- Job: joins a robot arm's round foot to a work table.
- Datum: centre of the top face, Z up, X toward the arm's cable outlet.
- Arm foot above: 149 mm across; four M8 screws on a 132 mm circle at 45° to X, reaching 12 mm below the datum face; two 8 mm dowels, fixed in this part, at Y = ±60 mm.
- Table below: M8 cap screws at X, Y = ±70 mm, put in from above.
- Signal cables slide over the top, so no screw head may stand above it outside the foot.
- Footprint: 200 × 200 mm at most.
- Load: up to 330 Nm, tilting or turning, when a brake slips.
- Indoors, dusty.
- 2,000 a year.

The part is a flat adapter with two hole patterns, so I mill it from 6061 rolled plate and powder-coat it, with the fits and all clamped faces masked: the foot's seat, the counterbores and the underside. Powder coat creeps under a tight screw, and screws as short as these would soon lose their grip.

The table screws set the outline. At ±70 mm, a 170 mm square leaves 8 mm between each 14 mm counterbore and the edge. The corners have a 6 mm radius. The top edges and the counterbores' rims have a 1 mm radius, because sharp ones would chafe the signal cables that slide over them.

Thickness follows from the screws. An M8 head is 8 mm high, so the counterbore is 8.5 mm deep; 15 mm of plate leaves 6.5 mm under the head. It also gives the foot's screws their full 12 mm of thread, 1.5 diameters. Tilted along a diagonal, 330 Nm pulls one screw with 330 / (2 × 0.066) = 2.5 kN, which that thread bears easily.

The threads and dowel holes go right through, so chips fall out. The dowel holes are 7.97 mm for a press fit.

The part in FreeCAD (millimetres):

```python
"""Mounting plate."""

import math
import FreeCAD as App
import Part
from FreeCAD import Vector

CLEARANCE = {2: 2.2, 2.5: 2.7, 3: 3.4, 4: 4.5, 5: 5.5, 6: 6.6, 8: 8.5}
PRESS = 0.015


class MOUNT:
    side = 170
    height = 15
    corner = 6
    edge = 1
    bolts = 140
    counterbore = 14
    counterbore_depth = 8.5


class BASE:
    bolt_circle = 66
    bolt_angles = (45, 135, 225, 315)
    dowel = 8
    dowel_circle = 60
    dowel_angles = (90, 270)


def circle_of(radius, angles):
    return [Vector(radius * math.cos(math.radians(a)), radius * math.sin(math.radians(a)), 0) for a in angles]


def bore(shape, places, diameter, depth):
    """A hole down from each of the places."""
    for p in places:
        shape = shape.cut(Part.makeCylinder(diameter / 2, depth, p, Vector(0, 0, -1)))
    return shape


piece = Part.makeBox(MOUNT.side, MOUNT.side, MOUNT.height, Vector(-MOUNT.side / 2, -MOUNT.side / 2, -MOUNT.height))
uprights = [e for e in piece.Edges if abs(e.CenterOfMass.z + MOUNT.height / 2) < 1e-4]
piece = piece.makeFillet(MOUNT.corner, uprights)

bolts = [Vector(x * MOUNT.bolts / 2, y * MOUNT.bolts / 2, 0) for x in (-1, 1) for y in (-1, 1)]
piece = bore(piece, bolts, MOUNT.counterbore, MOUNT.counterbore_depth)
piece = bore(piece, bolts, CLEARANCE[8], MOUNT.height)

top = [e for e in piece.Edges if abs(e.CenterOfMass.z) < 1e-4]
piece = piece.makeFillet(MOUNT.edge, top)  # outline and counterbores, for the cables that slide over them

piece = bore(piece, circle_of(BASE.bolt_circle, BASE.bolt_angles), 8, MOUNT.height)
piece = bore(piece, circle_of(BASE.dowel_circle, BASE.dowel_angles), BASE.dowel - 2 * PRESS, MOUNT.height)

result = piece
Part.show(result)
```
